Turning this piece by hand or spanner closes a cable clamp at the back of an industrial plug.

Background sizes, measured from a stop ring on the plug's neck toward the cable:
- The neck carries an outside thread, 37.5 mm with 2 mm pitch, and ends at 16.5 mm.
- Eight sprung fingers stand out of the neck. Their outer edge is 29.6 mm across at 24.5 mm.
- The fingers must move inward 4.6 mm for the thinnest cable, within 9.5 mm of axial travel that ends at the stop ring.
- Cable of up to 17 mm passes through the middle.

It should take 4.5 N m, give wet or gloved hands a hold, and live outdoors at −25 to +40 °C. Make 100,000 a year.

An inside cone turns the nut's travel into finger movement. It narrows from 29.6 to 17.2 mm over 8.3 mm, which is 0.75 mm of radius per millimetre. The thinnest cable then needs about 8 mm of the 9.5 mm travel, including take-up. The 17.2 mm hole passes the thickest cable.

I mould it in PA6, with the 37.5 × 2 thread formed on a core that unscrews. The thread runs to 20.6 mm from the mouth.

Outside is a hexagon, 41 mm across flats, for a spanner. Five grooves on each flat help the fingers grip. They run along the axis and taper so that they draw. The wall at the flats narrows to about 1.5 mm at the mouth, before the grooves, so this is the place to watch at 4.5 N m.

The cone stands on its own thin sleeve and is cored from behind, which avoids a thick mass of plastic.

The model, in build123d:

```python
"""Cap nut. Z runs from its mouth toward the cable; the mouth starts 9.5 mm from the neck's stop ring and meets it at the end of the travel."""

from build123d import *

DRAFT = 0.6
PLAY = 0.3
WALL = 2.4
NECK_R = 17.5
THREAD_D = 37.5
NUT_L = 26
NUT_R = 21
NUT_END_R = 18.5
NUT_AF, CORNER_R, HEX_Z, HEX_END = 41, 23.3, 8.4, 21
GROOVE_R, GROOVE_PITCH = 0.35, 1.55
NUT_THREAD_L, CONE_Z, CONE_END, CONE_R, CABLE_HOLE_R = 20.6, 16.7, 25, 14.8, 8.6
CORING_R, CORING_Z = 13.2, 22.8
ON_BASE = (Align.CENTER, Align.CENTER, Align.MIN)


def turned(*profile):
    with BuildPart() as body:
        with BuildSketch(Plane.XZ):
            Polygon(*profile, align=None)
        revolve(axis=Axis.Z)
    return body.part


floor, sleeve = NUT_L - WALL, CONE_R + 1.3
with BuildPart() as body:
    # Hexagon, drafted both ways from its parting line, round at the mouth and chamfered at the far end
    with BuildSketch(Plane.XY.offset(HEX_END)) as hexagon:
        RegularPolygon(NUT_AF / 2, 6, major_radius=False)
        fillet(hexagon.vertices(), 4)
    extrude(hexagon.sketch, amount=HEX_END, both=True, taper=DRAFT)
    add(turned((0, 0), (NUT_R - 0.5, 0), (NUT_R - 0.15, 0.3), (NUT_R, HEX_Z), (CORNER_R, HEX_Z + 3.2), (CORNER_R, HEX_END),
               (NUT_END_R + 1, NUT_L - 0.6), (NUT_END_R, NUT_L), (0, NUT_L)), mode=Mode.INTERSECT)
    # Five grip grooves along each flat; they run out at the mouth so that they draw
    for flat in PolarLocations(NUT_AF / 2 + 0.1, 6, 30).locations:
        for lean in -DRAFT, 180 + DRAFT:
            with Locations(flat * Pos(0, 0, HEX_END) * Rot(0, lean, 0) * Pos(0, 0, -0.05)):
                with GridLocations(0, GROOVE_PITCH, 1, 5):
                    Cone(GROOVE_R, GROOVE_R + 0.2, HEX_END + 1, align=ON_BASE, mode=Mode.SUBTRACT)
    # Thread, room for the neck, and the cone that closes the collet, cored from behind
    add(turned((0, 0), (THREAD_D / 2 + 0.2, 0), (THREAD_D / 2, 0.4), (THREAD_D / 2, NUT_THREAD_L), (NECK_R + PLAY, NUT_THREAD_L + 0.6),
               (NECK_R, floor), (sleeve + 0.1, floor), (sleeve, CONE_Z), (CONE_R, CONE_Z),
               (CABLE_HOLE_R, CONE_END), (CABLE_HOLE_R + 0.1, NUT_L - 0.4), (CABLE_HOLE_R + 0.5, NUT_L), (0, NUT_L)), mode=Mode.SUBTRACT)
    add(turned((CORING_R - 1.2, NUT_L), (CORING_R - 0.5, CORING_Z), (CORING_R + 0.5, CORING_Z), (CORING_R + 0.8, NUT_L)), mode=Mode.SUBTRACT)

result = body.part
```
